This part closes the back of a sealed servo motor, carries the shaft's rear bearing and an encoder, and helps to cool the motor. Distances are from the housing's rear face, positive to the rear.

- Housing: bore 160, to be sealed; four M8 threads on a 186 circle at 33°, 123°, 213° and 303° seen from behind.
- Bearing 30 x 62 x 16, front face at -13.5, 515 N radial. It must slide as the shaft grows. Behind it sits a wave spring, 61 outside and 2.5 high as fitted.
- A 16 mm shaft stub passes through.
- Encoder feet on a plane at +10, 34.5 to each side, held by M3 x 5 screws.
- Encoder cover: gasket seat at +6; bore 82, to be centred; four M4 screws on a 100 circle at 45°, reaching 6.8 in; a tower 50 wide on top.
- Mounting screws, heads 18, pass at ±70.7 both ways.
- Terminals reach back to -9.4 beyond radius 55.
- IP65. 12,000 a year.

Fins, hub, ribs and bosses in one thin piece suit pressure die casting in A380. Only the spigot with its seat face, the bearing seat and the threaded holes are machined.

A 6 mm plate takes the housing's outline, with its corners cut back for the mounting screws. The spigot is 7 long with 0.08 of play, and its groove squeezes a 2 mm O-ring to 1.6.

The bearing's seat is bored to 62.02, so the outer ring can slide. It runs 18.5 deep, for bearing and spring, and ends in a 62.5 groove, where the boring tool runs out behind the bearing. The groove doesn't hold the spring, which at 61 outside passes freely through the 62.02 bore: stick it to its seat with grease before the shield goes on.

A raised deck, 81.4 across, carries the encoder's feet at +10 and centres the cover. Bosses inside keep the cover's M4 threads blind, so no screw hole leads into the motor.

Seventeen fins, 26 high and 3.4 thick at the root, stand every 18°. Three places at the top stay empty for the cover's tower, and the cover's screws fall midway between fins.

CAD program (CadQuery, mm):

```python
"""Rear shield."""

from math import cos, radians, sin, tan
import cadquery as cq

REAR_BEARING_Z = 166.5
REAR_Z = 180
STOCK = 0.5  # on machined faces of the pressure die castings
DRAFT_IN = 3
LEAD_IN = 0.5
SLIDE = 0.02
PITCH = {2.5: 0.45, 3: 0.5, 4: 0.7, 5: 0.8, 8: 1.25, 12: 1.75}
TAP_DRILL = {2.5: 2.05, 3: 2.5, 4: 3.3, 5: 4.2, 8: 6.8, 12: 10.2}
CLEAR = {2.5: 2.7, 3: 3.4, 4: 4.5, 8: 9}
REAR_BEARING = (30, 62, 16)  # 6206
WAVE_SPRING = (52, 61, 2.5)
GROOVE_W = 2.7
GROOVE_DEPTH = 1.6
GROOVE_AT = 3.5
FLANGE = 180
SCREW_CIRCLE, SCREW_ANGLE = 186, 33
HUB_WALL = 4
RIB_T = 3.5
RIBS = 8
SPIGOT_L, SPIGOT_WALL, SPIGOT_PLAY = 7, 4, 0.08
BODY, RELIEF, RELIEF_R, EDGE_R = 178, 60, 10, 3
REAR_BORE = 160
PLATE_T = 6
FINS, FIN_TIP_R, FIN_H, FIN_T = 20, 81, 26, 3.4
FIN_ROOT_R = 48
REAR_FLOOR, DECK, DECK_D, DECK_HOLE = 2.5, 10, 81.4, 20
SPRING_SEAT = REAR_BEARING_Z + REAR_BEARING[2] + WAVE_SPRING[2] - REAR_Z
REAR_HUB = REAR_BEARING_Z - REAR_Z
SPRING_GROOVE = (62.5, 2)  # diameter and width; the boring tool runs out here
BOSS_D, BOSS_H = 8, 10.5  # under the cover's screws
EAR_CIRCLE = 100
EAR_THREAD = 9
TETHER_OUTER = 34.5
TETHER_THREAD = 5.6


def on_circle(d, count, start=0):
    """Points evenly spaced on a pitch circle."""
    return [(d / 2 * cos(a), d / 2 * sin(a)) for a in (radians(start + 360 * k / count) for k in range(count))]


def lean(height, angle=DRAFT_IN):
    """How far a drafted wall leans over its height."""
    return height * tan(radians(angle))


SCREWS = on_circle(SCREW_CIRCLE, 4, SCREW_ANGLE)
EARS = on_circle(EAR_CIRCLE, 4, 45)
TETHER_FEET = on_circle(2 * TETHER_OUTER, 2)


def level(z):
    return cq.Workplane("XY", origin=(0, 0, z))


def copies(solid, points, z):
    """The same solid at each of the points, at height z."""
    return level(z).pushPoints(points).eachpoint(lambda loc: solid.moved(loc))


def half_section(*points):
    """A closed outline of (radius, z) points, to be revolved about Z."""
    return cq.Workplane("XZ").polyline(points).close()


def drill_depth(size, thread):
    return thread + 3 * PITCH[size]


def tapped_hole(size, thread):
    """The room of a blind tapped hole, from z = 0 down, with the drill's point."""
    core, depth = TAP_DRILL[size] / 2, drill_depth(size, thread)
    return half_section((0, 0), (size / 2, 0), (size / 2, -thread), (core, -thread), (core, -depth), (0, -depth - lean(core, 20))).revolve().val()


def spigot_outline(bore, seat, way):
    """A shield's turned spigot as (radius, z): lead-in, fit, and the face that seats on the housing."""
    r = (bore - SPIGOT_PLAY) / 2
    return [(x, seat + way * z) for x, z in ((r - 2 * LEAD_IN, SPIGOT_L + LEAD_IN), (r, SPIGOT_L - LEAD_IN), (r, 0))]


def outside_of(outline):
    """All that lies further out than a turned outline."""
    return half_section(*outline, (FLANGE, outline[-1][1]), (FLANGE, outline[0][1]))


def inside_of(outline):
    return half_section(*outline, (0, outline[-1][1]), (0, outline[0][1]))


def body_outline():
    """The square of housing and rear shield, its corners relieved for the mounting bolts."""
    inner = cq.selectors.BoxSelector((-RELIEF - 2, -RELIEF - 2, -1), (RELIEF + 2, RELIEF + 2, 1))
    return (
        cq.Sketch()
        .rect(BODY, 2 * RELIEF)
        .rect(2 * RELIEF, BODY)
        .clean()
        .vertices(">X or <X or >Y or <Y")
        .fillet(EDGE_R)
        .reset()
        .vertices(inner)
        .fillet(RELIEF_R)
        .reset()
    )


def fin():
    """One cooling fin of the rear shield, along X."""
    return (
        cq.Workplane("XY", origin=((FIN_ROOT_R + FIN_TIP_R) / 2, 0, PLATE_T))
        .slot2D(FIN_TIP_R - FIN_ROOT_R + 2 * lean(FIN_H, 2), FIN_T)
        .extrude(FIN_H, taper=2)
    )


def rib(hub, inside):
    """One rib between hub and spigot, along X, drafted on all sides."""
    length, narrowing = inside - hub + 3, 2 * lean(SPIGOT_L, DRAFT_IN + 1)
    return (
        cq.Workplane("XY", origin=((hub + inside) / 2, 0, REAR_FLOOR))
        .rect(length, RIB_T)
        .workplane(offset=-SPIGOT_L)
        .rect(length - narrowing, RIB_T - narrowing)
        .loft()
    )


def rear_shield_casting():
    spigot, inside = REAR_BORE / 2 + STOCK, REAR_BORE / 2 - SPIGOT_WALL
    seat, hub, deck = REAR_BEARING[1] / 2 - STOCK, REAR_BEARING[1] / 2 + HUB_WALL, DECK_D / 2
    casting = (
        level(-STOCK)
        .placeSketch(body_outline())
        .extrude(PLATE_T + STOCK, taper=2)
        .faces(">Z")
        .edges()
        .fillet(1.5)
    )
    # the deck carries the encoder and centres its cover
    casting = casting.union(
        half_section((0, PLATE_T), (deck, PLATE_T), (deck - 0.2, DECK - 1), (deck - 0.7, DECK), (0, DECK)).revolve()
    )
    # fins all round, but for the three places that the cover's tower takes
    blade = fin()
    for k in range(FINS - 3):
        casting = casting.union(blade.rotate((0, 0, 0), (0, 0, 1), 90 + (k + 2) * 360 / FINS))
    # spigot, hub, ribs and screw bosses
    casting = (
        casting
        .union(half_section((0, -STOCK), (spigot + 0.3, -STOCK), (spigot, -SPIGOT_L), (0, -SPIGOT_L)).revolve())
        .cut(half_section((0, -SPIGOT_L), (inside, -SPIGOT_L), (inside - 0.6, REAR_FLOOR), (0, REAR_FLOOR)).revolve())
        .union(half_section((0, REAR_HUB), (hub, REAR_HUB), (hub + lean(REAR_FLOOR - REAR_HUB), REAR_FLOOR), (0, REAR_FLOOR)).revolve())
    )
    casting = casting.edges("%CIRCLE").filter(lambda e: abs(e.Center().z - REAR_FLOOR) < 0.1).fillet(1.5)
    one_rib = rib(hub, inside)
    for k in range(RIBS):
        casting = casting.union(one_rib.rotate((0, 0, 0), (0, 0, 1), (180 + 360 * k) / RIBS))
    boss = cq.Solid.makeCone(BOSS_D / 2, BOSS_D / 2 + lean(BOSS_H), BOSS_H)
    casting = casting.union(copies(boss, EARS, REAR_FLOOR - BOSS_H))
    # cored bore
    casting = casting.cut(
        half_section((0, REAR_HUB), (seat + 0.2, REAR_HUB), (seat - 0.55, SPRING_SEAT - STOCK), (DECK_HOLE / 2, SPRING_SEAT - STOCK),
                     (DECK_HOLE / 2 + 0.5, DECK), (0, DECK)).revolve()
    )
    screw_hole = cq.Solid.makeCone(CLEAR[8] / 2 - 0.1, CLEAR[8] / 2 + 0.35, PLATE_T + STOCK)
    return casting.cut(copies(screw_hole, SCREWS, -STOCK))


def rear_bore():
    seat = (REAR_BEARING[1] + SLIDE) / 2
    return [(seat + LEAD_IN, REAR_HUB), (seat, REAR_HUB + LEAD_IN), (seat, SPRING_SEAT)]


shield = (
    rear_shield_casting()
    .cut(outside_of(spigot_outline(REAR_BORE, 0, -1)).revolve())
    .cut(level(-GROOVE_AT - GROOVE_W / 2).circle(FLANGE / 2).circle(REAR_BORE / 2 - GROOVE_DEPTH).extrude(GROOVE_W))
    # sliding seat H6 of the rear bearing
    .cut(inside_of(rear_bore()).revolve())
    .cut(level(SPRING_SEAT - SPRING_GROOVE[1]).circle(SPRING_GROOVE[0] / 2).extrude(SPRING_GROOVE[1]))
    .cut(copies(tapped_hole(4, EAR_THREAD), EARS, PLATE_T))
    .cut(copies(tapped_hole(3, TETHER_THREAD), TETHER_FEET, DECK))
)

result = shield
```
